A fertiliser meter's shaft must be connected to its chain wheel and released again while the machine moves. Design the sliding half of that clutch.

Zero is the chain wheel hub's face; measure back along the shaft.
- The hub is 40 mm in diameter, with a slot 20.5 mm wide and 5.5 mm deep across its face.
- The shaft has a 17 mm hexagon, from the hub's face back to 64 mm. Your part slides on it.
- A spring of 26 mm outside diameter pushes the part toward the hub. Engaged, its front end is at 42 mm. It pushes with about 39 N there, and with 4 N more for each millimetre that it is pressed back.
- A 10 mm release pin stands square to the shaft, centred at 26 mm. Its tip stops 18.5 mm from the shaft's axis. It moves about 6 mm away from the hub to release.

Torque is 30 N m at up to 143 rpm. It works in the open, in dust and fertiliser. Yearly need: 300.

The shaft's hexagon already transmits torque, so the dog needs only a matching hole, a jaw and something for the pin to push. I turn it from C45 for hard-wearing flanks, broach the hexagon with 0.15 mm of play, and mill the jaw.

The jaw is a single tongue, 20 mm wide and 5 mm deep. It has 0.5 mm of play in the slot, and up to about 40 rpm the spring drops it in at the next half turn. The slot is open to it over only 2 degrees. At 143 rpm that lasts 2.4 ms, in which 59 N moves the 0.3 kg dog about 0.6 mm, and the edges alone would take the load. So the meter must be connected at 40 rpm or less; once in, the tongue can run at full speed. At 30 N m each flank carries about 1.25 kN at a 12 mm lever. Any travel over 5 mm draws it fully clear.

The body is 34 mm in diameter, so the pin's tip clears it by 1.5 mm. A 54 mm flange, 6 mm thick, stands behind the pin and overlaps it by 8.5 mm. It starts 4.5 mm from the back end, so its face stands at 31.5 mm and runs 0.5 mm clear of the pin's back at 31 mm. Started at 5 mm, it would touch the pin and rub whenever the meter runs. The 5.5 mm of travel that is left still clears the 5 mm tongue. The flange is a full ring because the dog turns while the pin does not.

At 47 mm long, the dog guides well on the hexagon. Its flat back end gives the spring a full seat.

CAD program (CadQuery, mm):

```python
"""Meter dog. z = 0 is its back end, 42 mm behind the hub's face when engaged; z runs toward the hub."""

import math
import cadquery as cq

SIDES = (1, -1)  # right, left
LEAD = 0.5  # lead-in on every end, shoulder and mouth
HEX_PLAY = 0.15
METER_HEX = 17
DOG_JAW = (20, 20.5, 5)
DOG_FORM = [(34, 4.5), (54, 6), (34, 36.5)]  # the flange runs 0.5 clear of the release pin

end = sum(length for _, length in DOG_FORM)
body_d, flange_start = DOG_FORM[0]
flange_d, flange_length = DOG_FORM[1]

# round body and flange, bored through
flange = (
    cq.Workplane("XY", origin=(0, 0, flange_start))
    .circle(flange_d / 2)
    .circle(METER_HEX / 2)
    .extrude(flange_length)
    .edges(cq.selectors.RadiusNthSelector(-1))
    .chamfer(LEAD)
)
dog = (
    cq.Workplane("XY")
    .circle(body_d / 2)
    .circle(METER_HEX / 2)
    .extrude(end)
    .faces("<Z or >Z")
    .edges()
    .chamfer(LEAD)
    .union(flange)
)

# hexagon socket
socket = (
    cq.Workplane("XY")
    .polygon(6, 2 * (METER_HEX + HEX_PLAY) / math.sqrt(3))
    .extrude(end)
)
dog = dog.cut(socket)

# jaw tongue
jaw_sides = (
    cq.Workplane("XY", origin=(0, 0, end - DOG_JAW[2]))
    .pushPoints([(0, s * (DOG_JAW[0] / 2 + 10)) for s in SIDES])
    .rect(60, 20)
    .extrude(DOG_JAW[2])
)

result = dog.cut(jaw_sides)
```
